- Joins the rear end of a server slide to the rear rack post, and lets the moving runner pass through it.
- Datum: the post's face, the slide's centre line and the chassis wall.
- Post: two square pegs, 7 mm at the neck, 15.875 mm either side of the centre line and 15.05 mm from the wall. Midway between them, a backing plate has an M5 thread that must stay open to the post.
- Runner: taped edges flared at 60 degrees, 16.3 mm off centre at the widest and 4.8 mm high. Parts on its web reach 5.3 mm.
- Rear rail: a C section, 39.6 mm wide inside, that starts 29.5 mm from the post. Its web's inner face is 9 mm from the wall. Two pits reach down to 7.2 mm, with 4.1 mm holes 38 mm from the post and 10.9 mm off centre. A third hole is on centre, 43.5 mm from the post. Its lips lie 0.8 to 2 mm from the wall and reach in to 17 mm off centre.
- Rivets: three tubular ones of 4 mm. Their rolled rims, on both faces of the joint, are 6 mm wide and 0.5 mm thick.
- Load: 65 N down at the post.
- Height limit: 44.45 mm.
- 200,000 a year.

The runner decides the section: a channel with a V trough along each edge, which leaves 0.2 mm of play on the taped flanks. Both ends of the troughs have 5 mm lead-ins, so a runner arriving from the front finds its way in.

At the post the back turns up into an ear 43.5 mm wide, inside the height limit. Its neck is 27 mm wide and joins the troughs with 2.5 mm radii. The ear has two 7.1 mm square holes that key the pegs, and a 5.5 mm hole in front of the M5 thread.

The foot is 51.5 mm long, so 22 mm lie inside the rear rail. The two pits meet its back directly, and a round boss rises 1.8 mm to the third hole. The load at the post turns the joint with about 65 x 40 = 2,600 N mm, or some 120 N on each outer rivet. A pressed pad lies between ear and boss.

One need is missed: parts on the runner can strike the two outer rivets. Their lower rims hang 0.5 mm below the back, to 5.5 mm from the wall. The runner's edges have 0.55 mm of play, so it can rise 0.55 / sin 60° = 0.64 mm, and parts 5.3 mm high then reach 5.94 mm. These two must become solid rivets, set flush in 90 degree countersinks 5.7 mm wide in the back's lower face, with heads no wider than 6 mm in the pits. That leaves 0.06 mm, as under the rest of the back. The third rivet's rim, 7.3 mm from the wall, is clear and can stay.

It is 1.2 mm S355 from a progressive die, tumbled and zinc plated.

The model, in CadQuery:

```python
"""Foot."""

import cadquery as cq
from math import cos, radians, sin, tan

T, BEND_R = 1.2, 1  # strip, and inside radius of the bends along the troughs
END_R = 1.2  # inside radius where the back turns up into the ear
END = T + END_R
M5_CLEAR = 5.5
RACK_PITCH = 15.875
RACK_Z = (465.1 - 435) / 2
RACK_YS = (-RACK_PITCH, 0, RACK_PITCH)
FLARE, RUNNER, WEB = 60, 4.1, 13.2
BACK, LIP, RIB_H = 7.2, 3.7, 1.8  # from the wall to the back's upper face; length of the troughs' lips; height of pad and boss
TAPE_T = 0.2
SIDE_PLAY = 0.2
TIP_PLAY = 0.55
LEAD = 5
LIP_LEAD = 2.5
ALONG = cq.Vector(cos(radians(FLARE)), sin(radians(FLARE)))
OUT = cq.Vector(ALONG.y, -ALONG.x)
TIP = cq.Vector(WEB, T) + ALONG * RUNNER
TROUGH = TIP + OUT * (T + TAPE_T + SIDE_PLAY) + ALONG * (TAPE_T + TIP_PLAY)
SHOULDER = cq.Vector(TROUGH.x - (BACK - T - TROUGH.y) * tan(radians(FLARE)), BACK - T)
LIP_END = TROUGH - ALONG * LIP
CREST = SHOULDER + cq.Vector(T * tan(radians(90 - FLARE) / 2), T)  # the shoulder's corner on the upper face
# half sections: corners with their radii, out along the lower face and back along the upper one
OUTER_SECTION = [
    (SHOULDER, BEND_R),
    (TROUGH, BEND_R),
    (LIP_END, 0),
    (LIP_END + OUT * T, 0),
    (TROUGH + (OUT + ALONG) * T, BEND_R + T),
    (CREST, BEND_R + T),
]
MOUTH_SECTION = [(SHOULDER, BEND_R), (TROUGH, 0), (TROUGH + ALONG * T, 0), (CREST, BEND_R + T)]
EAR_W, EAR_Z, EAR_TOP, EAR_R = 43.5, 9.6, 23, 2
EAR_NECK = 27  # nearly as wide as the flat of the back, so that the ear stiffens the troughs at the mouth
NECK_R, WING_R = 2.5, 1  # inside radii where the neck joins the troughs and the ear's wings
TROUGH_X = -END - NECK_R
RIVET_D, RIVET_PLAY = 4, 0.1
RIVET_HOLE = RIVET_D + RIVET_PLAY
PEG_R = 1.5
PEG_D = 7
PEG_HOLE = PEG_D + RIVET_PLAY
FOOT_L = 51.5
FOOT_OUT = 29.5
FOOT_RIVET_X = -14
PIT_X = -8.5
PIT_W = 6.6
PIT_YS = (-10.9, 10.9)
PAD_X, PAD_L, PAD_W, PAD_R = -23.5, 15, 16, 1.5


def outline(workplane, corners):
    """A closed outline from corners with their radii."""
    points = [cq.Vector(x, y) for x, y, _ in corners]
    bends = []
    for i, (_, _, r) in enumerate(corners):
        p = points[i]
        if r == 0:
            bends.append([p])
            continue
        u = (points[i - 1] - p).normalized()
        v = (points[(i + 1) % len(points)] - p).normalized()
        half_angle = u.getAngle(v) / 2
        leg = r / tan(half_angle)
        middle = p + (u + v).normalized() * (r / sin(half_angle) - r)
        bends.append([p + u * leg, middle, p + v * leg])

    start = bends[0][-1]
    sketch = workplane.moveTo(start.x, start.y)
    for bend in bends[1:] + bends[:1]:
        sketch = sketch.lineTo(bend[0].x, bend[0].y)
        if len(bend) == 3:
            sketch = sketch.threePointArc(bend[1], bend[2])
    return sketch.close()


def both_sides(half):
    """Completes half an outline across the local x = 0."""
    return half + [(-x, y, r) for x, y, r in reversed(half)]


def channel(half, x0, x1):
    """A length of a symmetric section."""
    corners = both_sides([(p.x, p.y, r) for p, r in half])
    return outline(cq.Workplane("YZ", origin=(x0, 0, 0)), corners).extrude(x1 - x0)


def flange(web_z, neck, width, wing_z, top, t=T, r=END_R):
    """The end of a web, whose top is at web_z, bent up into a wider flange with its face on x = 0."""
    c = cos(radians(45))
    bend = (
        cq.Workplane("XZ", origin=(-t - r, 0, web_z + r))
        .moveTo(0, -r - t)
        .threePointArc(((r + t) * c, -(r + t) * c), (r + t, 0))
        .lineTo(r, 0)
        .threePointArc((r * c, -r * c), (0, -r))
        .close()
        .extrude(neck / 2, both=True)
    )
    ear = outline(
        cq.Workplane("YZ"),
        both_sides([
            (neck / 2, web_z + r, 0),
            (neck / 2, wing_z, WING_R),
            (width / 2, wing_z, EAR_R),
            (width / 2, top, EAR_R),
        ]),
    ).extrude(-t)
    return bend.union(ear)


def lead_in(x, way, depth):
    """Wedges that chamfer the lips at x; way is the direction along the rail from there."""
    plane = cq.Plane(origin=(x, LIP_END.x, LIP_END.y), xDir=(1, 0, 0), normal=(0, -ALONG.y, ALONG.x))
    return (
        cq.Workplane(plane)
        .polyline([(0, depth), (0, -depth), (2 * way * LEAD, -depth)])
        .close()
        .extrude(T + 2 * TAPE_T, both=True)
        .mirror("XZ", union=True)
    )


def eared_channel(length):
    """The outer section, with an ear for a 19 inch rack post."""
    neck = outline(
        cq.Workplane("YX"),
        both_sides([
            (TROUGH.x, TROUGH_X - T, 0),
            (TROUGH.x, TROUGH_X, 0),
            (EAR_NECK / 2, TROUGH_X, NECK_R),
            (EAR_NECK / 2, 0, 0),
        ]),
    ).extrude(-BACK)
    screw_hole = cq.Workplane("YZ").center(0, RACK_Z).circle(M5_CLEAR / 2).extrude(-T)
    peg_holes = (
        cq.Workplane("YZ")
        .pushPoints([(y, RACK_Z) for y in RACK_YS[::2]])
        .rect(PEG_HOLE, PEG_HOLE)
        .extrude(-T)
        .edges("|X")
        .fillet(PEG_R)
    )
    return (
        channel(MOUTH_SECTION, TROUGH_X, -END)
        .intersect(neck)
        .union(channel(OUTER_SECTION, -length, TROUGH_X))
        .cut(lead_in(-length, 1, LIP_LEAD))
        .cut(lead_in(TROUGH_X, -1, LIP_LEAD))
        .union(flange(BACK, EAR_NECK, EAR_W, EAR_Z, EAR_TOP))
        .cut(screw_hole)
        .cut(peg_holes)
    )


pad = (
    cq.Workplane("XY", origin=(PAD_X, 0, BACK))
    .placeSketch(
        cq.Sketch()
        .rect(PAD_L + 2 * RIB_H, PAD_W + 2 * RIB_H)
        .vertices()
        .fillet(PAD_R + RIB_H)
    )
    .extrude(RIB_H, taper=45)
)
pit = (
    cq.Workplane("XY", origin=(FOOT_RIVET_X - FOOT_OUT, 0, BACK))
    .circle(PIT_W / 2 + RIB_H)
    .extrude(RIB_H, taper=45)
)
rivet_holes = (
    cq.Workplane("XY")
    .pushPoints([(FOOT_RIVET_X - FOOT_OUT, 0)] + [(PIT_X - FOOT_OUT, y) for y in PIT_YS])
    .circle(RIVET_HOLE / 2)
    .extrude(2 * BACK)
)

foot = eared_channel(FOOT_L).union(pad).union(pit)
# the pressed forms are hollow: their other face is the same shape, one thickness off
foot = foot.cut(pad.translate((0, 0, -T))).cut(pit.translate((0, 0, -T)))
foot = foot.cut(rivet_holes)

result = foot
```
